This part carries the two lower blades of a plate shear, each 1270 × 80 × 25 mm and standing end to end, and lets a fitter set them straight to a few hundredths. Measured from the middle of the cutting edge, with y rearward and z up, the blades fill y = -25 to 0 and z = -80 to 0, their M16 bolts lie at z = -40 and x = ±50, then every 195 mm to ±1220, and the welded frame's table lies beneath at z = -90, from y = -450 to 0. The cut presses down with 825 kN over 305 mm of edge and forward with up to 206 kN, plate slides in over the top from the front, three 6 mm floor plates with their tops at z = -1 are welded to its front, infeed brackets begin at y = -162, the side frames leave 2700 mm between them, and we build 60 a year.

I start from the ledge under the blades. It is 25 mm wide and 10 mm high and rests straight on the table, so the cut loads it with 825,000 / (25 × 305) = 108 MPa at most. S235 flat bar carries that and welds to the frame.

The bar is 2650 mm long and 120 mm deep, which leaves 95 mm of steel in front of the blades. Fourteen bolts pull the blades in, with their nuts sunk in 44 mm pockets. Between and beyond them 27 M24 screws, 97.5 mm apart, push back and set the edge straight. Each has 40 mm of thread; the 55 mm nearest the blade is opened to 25 mm. About three of them share the forward thrust, some 69 kN each.

Step and holes are milled after the frame is welded and stress-relieved, because welding would bend a finished step. A 4 mm chamfer on the top front edge keeps incoming plate from catching.

The part in CadQuery (millimetres):

```python
"""Blade seat. The bolts pull the lower blades into the step, and the adjusters between them push back."""

import cadquery as cq

SIDES = (-1, 1)  # left, right
WORK_Z = 780  # top of the lower blade
BLADE_L, BLADE_H, BLADE_T = 1270, 80, 25
BLADE_BOLTS = 7
BLADE_PITCH = 195
ADJUSTERS = 27
TABLE_Z = 690
SEAT_L, SEAT_W, SEAT_EDGE = 2650, 120, 4


def row_of(count, pitch):
    return [(k - (count - 1) / 2) * pitch for k in range(count)]


BLADE_BOLT_X = [side * BLADE_L / 2 + x for side in SIDES for x in row_of(BLADE_BOLTS, BLADE_PITCH)]
ADJUSTER_X = row_of(ADJUSTERS, BLADE_PITCH / 2)

seat = (
    cq.Workplane("YZ")
    .polyline([
        (0, TABLE_Z - WORK_Z),
        (0, -BLADE_H),
        (-BLADE_T, -BLADE_H),
        (-BLADE_T, 0),
        (SEAT_EDGE - SEAT_W, 0),
        (-SEAT_W, -SEAT_EDGE),
        (-SEAT_W, TABLE_Z - WORK_Z),
    ])
    .close()
    .extrude(SEAT_L / 2, both=True)
    .copyWorkplane(cq.Workplane("XZ", origin=(0, -SEAT_W, -BLADE_H / 2)))
    .pushPoints([(x, 0) for x in BLADE_BOLT_X])
    .cboreHole(17.5, 44, 22)
    .copyWorkplane(cq.Workplane("ZX", origin=(0, -BLADE_T, -BLADE_H / 2)))
    .pushPoints([(0, x) for x in ADJUSTER_X])
    .cboreHole(24, 25, 55)
)

result = seat
```
